When a circuit breaker is drawn out of its cradle, this part drops 31.5 mm and covers six live openings, each 63 by 17 mm, centred at x 0 and ±115 and 105 and 220 mm above the shelf; raised, it must let 60 by 15 mm bars through at the same centres. It stands between side walls 402 mm apart, whose rail guides reach in to x ±184 up to height 209.5. It slides in a gap 3 mm deep on four 8 mm bushes at x ±57.5, heights 135 and 185. Two lever tips lift it from below at x ±197 to ±200.5, height 251.5 when raised; a 6 mm coil spring, 66 mm long when raised, pulls it down with about 4 N from height 34 at x −57.5, and when it is down a bolt nose 4 mm wide and 4.5 mm high enters it at x 57.5, between heights 53 and 57.5. The yearly need is 20,000.

A flat sheet is all this needs, but it faces live copper and must not warp in its gap. I press it from glass polyester, 2.5 mm thick, which leaves 0.5 mm to slide in. Red warns whoever looks into the empty cradle.

The six windows are 64 by 18 mm, 2 mm clear of the bars at the sides and 1.5 mm above and below. After a drop of 31.5 mm, solid sheet laps each fixed opening by 14 mm above and below, and the outer ones by 13.5 mm at their outer sides.

Four upright slots, 8.2 mm wide and 41.1 mm long, run on the bushes, and their upper ends stop the drop. Their lower ends lie 1.6 mm under the bushes when the sheet is raised, which leaves the raised height to the levers. Slots 1.5 mm shorter would leave only 0.1 mm there, less than a pressed part varies over the 120 mm from there to the levers, which could then jam it against the bushes. The body is 320 mm wide. Only a band 22.5 mm high at the top reaches out to 401 mm, where the levers lift it on both sides and keep it level.

A slot in the lower edge clears the spring, which hooks into a 3 mm hole above. An 8 mm hole takes the bolt's nose.

The part in CadQuery (millimetres):

```python
"""Shutter, drawn flat in its raised place: y is the height above the shelf, z the thickness from the rear face forward."""

import math
import cadquery as cq

SIDES = (-1, 1)


def polar(centre, radius, angle):
    return centre[0] + radius * math.cos(math.radians(angle)), centre[1] + radius * math.sin(math.radians(angle))


SIDE_IN = 201
POLE_PITCH = 115
POLES_X = (-POLE_PITCH, 0, POLE_PITCH)
WEB_X = POLE_PITCH / 2  # midway between poles, where the bushes stand
BAR_W = 60
BAR_T = 15
LOWER_Z = 105
UPPER_Z = 220
SHUTTER_T = 2.5
SHUTTER_DROP = 31.5
SHUTTER_POSTS_Z = (135, 185)
ROCKER = (165, 224)
ROCKER_L = 118
ROCKER_ANGLE = 11
SHUTTER_SPRING_X, SHUTTER_SPRING_L = -WEB_X, 66  # midway between two poles
BOLT_Z = 56


def windows(width, height, radius, *centres):
    """Round-cornered cutters through the sheet."""
    return (
        cq.Workplane("XY")
        .pushPoints(centres)
        .rect(width, height)
        .extrude(SHUTTER_T)
        .edges("|Z")
        .fillet(radius)
    )


ANGLE_TOP = 34
BARS_AT = [(x, z) for x in POLES_X for z in (LOWER_Z, UPPER_Z)]
POSTS_AT = [(s * WEB_X, z) for s in SIDES for z in SHUTTER_POSTS_Z]
ROCKER_TIP = polar(ROCKER, ROCKER_L, ROCKER_ANGLE)

ear = ROCKER_TIP[1] + 5
right_half = [(160, 78), (160, ear), (SIDE_IN - 0.5, ear), (SIDE_IN - 0.5, ear + 22.5)]
slot_h = SHUTTER_DROP + 9.6  # the 8 mm bushes, and 1.6 free under them when raised

shutter = (
    cq.Workplane("XY")
    .polyline(right_half + [(-x, y) for x, y in reversed(right_half)])
    .close()
    .extrude(SHUTTER_T)
)
shutter = shutter.edges("|Z").edges("<Y").fillet(5)
shutter = shutter.edges("|Z").edges(">Y").fillet(4)
shutter = (
    shutter.edges("|Z")
    .edges(cq.selectors.BoxSelector((-161, ear - 1, -1), (161, ear + 1, SHUTTER_T + 1)))
    .fillet(3)
)

shutter = (
    shutter.cut(windows(BAR_W + 4, BAR_T + 3, 1, *BARS_AT))
    .cut(windows(8.2, slot_h, 4, *[(x, z - 5.6 + slot_h / 2) for x, z in POSTS_AT]))
    .cut(windows(8, 2 * SHUTTER_SPRING_L, 0.8, (SHUTTER_SPRING_X, ANGLE_TOP)))
    .cut(
        cq.Workplane("XY")
        .moveTo(SHUTTER_SPRING_X, ANGLE_TOP + SHUTTER_SPRING_L + 4)
        .circle(3 / 2)
        .extrude(SHUTTER_T)
    )
    .cut(
        cq.Workplane("XY")
        .moveTo(WEB_X, BOLT_Z + SHUTTER_DROP)
        .circle(8 / 2)
        .extrude(SHUTTER_T)
    )
)

result = shutter
```
